Splashing water must not follow the cable into an outdoor plug. The electrician may have any round rubber cable from 11.5 to 21 mm across, and carries a knife but no spare inserts.

Measured in mm from a ledge inside the plug's neck, toward the cable end:
- The neck's bore is 41.6 across; the ledge has a 24 mm hole.
- A clamp ring presses down to 2.4 from the ledge and stops there.
- Inside the open clamp, at least 30 mm of width is free as far as 35.
- The cable may be pushed, pulled and bent while it is fitted.
- Service from -25 to +40 °C, in sun and rain.
- 200,000 a year, one per plug.

No single bore suits both ends of the cable range: 11 mm stretched over 21 mm would be 91%. I use a sleeve with four steps, of 17, 15, 13 and 11 mm bore, and the electrician cuts off those too small for the cable. They suit cables from 17.5, 15.5, 13.5 and 11.5 mm, so the stretch stays below 24%.

The material is EPDM, for weather and cold. It is compression moulded, parted at the flange's back and the sleeve's end, so no flash lies on a sealing face.

The sleeve points out along the cable and sheds water. Its wall is 1.5 mm, and each step has a 2 mm land.

The flange is 42 mm across, 0.4 mm over the bore, so it stays put during assembly. Under it a round bead stands 1 mm proud. Flange and bead measure 3 mm free and 2.4 mm under the clamp, a squeeze of 20%.

The model, in OpenSCAD:

```openscad
// Cable seal, drawn free. z runs toward the cable end from the flange's underside, which lies 0.4 from the ledge once clamped.

$fn = 96;

NECK_BORE_R = 20.8;
LEDGE_R = 12;
LIP_BORES = [17, 15, 13, 11];  // cut back to the step for the cable: from 17.5, 15.5, 13.5 and 11.5 across
LIP_FROM = 11;
LIP_STEP = 3.5;
LIP_L = 2;
LIP_T = 1.5;
FLANGE_T = 2;
FLANGE_GRIP = 0.2;
BEAD_AT = 18.5;
BEAD_R = 1;

steps = [for (k = [0 : len(LIP_BORES) - 1], z = [0, LIP_L])
    [LIP_BORES[k] / 2, LIP_FROM + k * LIP_STEP + z]];
rim = NECK_BORE_R + FLANGE_GRIP;

// A flange that is tight in the neck, with a bead on the ledge, and a stepped sleeve that points out along the cable
module seal() {
    rotate_extrude() {
        polygon(concat(
            [[LEDGE_R, 0], [rim, 0], [rim, FLANGE_T], [LEDGE_R + LIP_T, FLANGE_T]],
            [for (p = steps) [p[0] + LIP_T, p[1]]],
            [for (i = [len(steps) - 1 : -1 : 0]) steps[i]]
        ));
        translate([BEAD_AT, 0])
            circle(r = BEAD_R);
    }
}

seal();
```
